The top fitting of a drop-out fuse holder seats the fuse link and gives the lineman's hookstick its grip.

Heights are from the shoulder of the fuse tube on which it sits.
- Tube: its end is 25.9 mm thick and 32 long, with a 3 mm round groove at +24 for a cross rivet 13 mm off the axis.
- Link: a 19 mm button rests at +67.5; its 9 mm sheath hangs through into the tube's 13 mm bore.
- Cap: M22 × 1.5, reaching down to +56, clamps the button.
- Guides: two rods, 29 mm apart inside, pass either side at about +42. They need 3.5 mm of play each.
- Stop: a flat steel face, 24 mm behind the axis, from +29 to +45. The holder may overshoot by less than 5 mm when slammed shut.

The hookstick pulls 200 N forward, or thrusts as hard. It is used outdoors, with ice. Output is 20,000 a year.

Socket, neck, pull ring and stop have to be one piece in front of and behind the tube. Investment casting gives that shape nearly finished; the bores and thread are then machined. Brass is enough, as the ring shows.

The ring is 39 mm inside, 4 mm thick and 9 wide, with rounded edges. At 200 N it sees 0.318 × 200 × 21.5 / 21.6 = 63 MPa, about half of what cast brass yields at. A 4 mm web ties it to the body.

The body is 32 mm thick, which leaves 3 mm round the 26 mm socket. An 8 mm boss backs the rivet, whose hole is drilled in solid metal before the socket is bored. Above it the neck is 22 mm thick: it takes the cap's thread and has 3.5 mm of play to each guide. Its 13 mm bore continues the tube's.

A bumper 6 mm wide stops 2.5 mm short of the steel face, half the overshoot allowed.

The part in OpenSCAD (millimetres):

```openscad
// Upper ferrule. The tube's axis is the z axis, and x points forward.
// The tube's shoulder is at z = UPPER_MOUTH, so heights here are 157 mm more than the brief's.
// Only TUBE_X and BRACKET_X, the middle of the steel stop's thickness, are measured from a line 182 mm behind the axis.

$fn = 96;

TUBE_X = 182;
SPIGOT_D = 26;
TUBE_TOP = 189;
LINER_BORE = 13;
BOND = 0.1;
LEAD_IN = 0.8;
FERRULE_D = 32;
UPPER_MOUTH = 157;
UPPER_SHOULDER = 191.5;
NECK_ROOT = 195;
NECK_D = 22;
NECK_TOP = 224.5;
RING_AT = [55.5, 165];
RING_D = 47;
RING_T = 4;
RING_W = 9;
RING_R = 1.4;
WEB_T = 4;
WEB_X = 14;
WEB_TOP = 190;
BLEND_R = 1;
BUMPER_W = 6;
BUMPER_GAP = 2.5;
BUMPER_Z = [194.5, 202.5];
PIN_D = 3;
PIN_OFFSET = 13;
UPPER_PIN_Z = 181;
PIN_BOSS_D = 8;
PIN_GRIP = 26;
SOCKET_BORED = TUBE_TOP + BOND - UPPER_MOUTH;
BRACKET_T = 5;
BRACKET_X = 155.5;
RIVET_PLAY = 0.1;
eps = 0.01;

function xy(p) = [p[0], p[1]];
function unit(v) = v / norm(v);

// The points of corner b between its neighbours a and c: an arc if b has a radius.
function corner(a, b, c, steps = 16) =
    len(b) < 3 ? [b] :
    let (
        u = unit(xy(a) - xy(b)),
        v = unit(xy(c) - xy(b)),
        half = acos(u * v) / 2,
        centre = xy(b) + unit(u + v) * b[2] / sin(half),
        from = xy(b) + u * b[2] / tan(half) - centre,
        start = atan2(from[1], from[0]),
        sweep = sign(cross(-u, v)) * (180 - 2 * half)
    )
    [for (i = [0:steps])
        let (t = start + sweep * i / steps)
        centre + b[2] * [cos(t), sin(t)]];

// A face through corners [x, y], or [x, y, radius] where they are rounded.
module outline(corners) {
    n = len(corners);
    polygon([for (i = [0:n - 1])
        each corner(corners[(i + n - 1) % n], corners[i], corners[(i + 1) % n])]);
}

// A profile drawn in x and z, as a plate centred on y = 0.
module plate(width) {
    rotate([90, 0, 0])
        linear_extrude(width, center = true)
            children();
}

// A ferrule's bore with its lead-in, up from the mouth.
module tube_seat(d, depth) {
    mouth = SPIGOT_D / 2 + LEAD_IN;
    translate([0, 0, -eps]) {
        cylinder(d = d, h = depth + eps);
        cylinder(r1 = mouth + eps, r2 = d / 2, h = mouth - d / 2 + eps);
    }
}

module pull_ring() {
    translate([RING_AT[0], 0, RING_AT[1]])
        rotate([90, 0, 0])
            rotate_extrude()
                translate([(RING_D - RING_T) / 2, 0])
                    offset(r = RING_R)
                        square([RING_T - 2 * RING_R, RING_W - 2 * RING_R], center = true);
}

module web() {
    plate(WEB_T)
        difference() {
            outline([[WEB_X, RING_AT[1]], RING_AT, [41, 176], [27, WEB_TOP, 12], [WEB_X, WEB_TOP]]);
            translate(RING_AT)
                circle(r = RING_D / 2 - 1);
        }
}

// Fillets where the sides of the web run into the ferrule.
module web_blend() {
    y = WEB_T / 2 + BLEND_R;
    reach = FERRULE_D / 2 + BLEND_R;
    x = sqrt(reach * reach - y * y);
    tip = y * FERRULE_D / 2 / reach;
    translate([0, 0, RING_AT[1]])
        linear_extrude(WEB_TOP - RING_AT[1])
            difference() {
                translate([WEB_X, -tip])
                    square([x - WEB_X, 2 * tip]);
                for (side = [-1, 1])
                    translate([x, side * y])
                        circle(r = BLEND_R);
            }
}

module upper_ferrule_body() {
    pull_ring();
    web();
    rotate_extrude()
        outline([
            [0, UPPER_MOUTH],
            [FERRULE_D / 2, UPPER_MOUTH],
            [FERRULE_D / 2, UPPER_SHOULDER, 2.5],
            [NECK_D / 2, NECK_ROOT, 1.5],
            [NECK_D / 2, NECK_TOP - 1],
            [NECK_D / 2 - 1, NECK_TOP],
            [0, NECK_TOP]
        ]);
    web_blend();
    translate([PIN_OFFSET, 0, UPPER_PIN_Z])
        rotate([90, 0, 0])
            cylinder(d = PIN_BOSS_D, h = PIN_GRIP, center = true);

    // bumper: it meets the steel face before the holder can overshoot by 5 mm
    nose = BRACKET_X + BRACKET_T / 2 + BUMPER_GAP - TUBE_X;
    low = BUMPER_Z[0];
    high = BUMPER_Z[1];
    plate(BUMPER_W)
        outline([[-NECK_D / 3, high], [nose, high, 1.5], [nose, low, 1.5], [-NECK_D / 3, low - 8]]);
}

difference() {
    upper_ferrule_body();
    translate([PIN_OFFSET, 0, UPPER_PIN_Z])
        rotate([90, 0, 0])
            cylinder(d = PIN_D + RIVET_PLAY, h = PIN_GRIP + 2, center = true);
    translate([0, 0, UPPER_MOUTH]) {
        tube_seat(SPIGOT_D, SOCKET_BORED);
        translate([0, 0, -1])
            cylinder(d = LINER_BORE, h = NECK_TOP - UPPER_MOUTH + 2);
    }
}
```
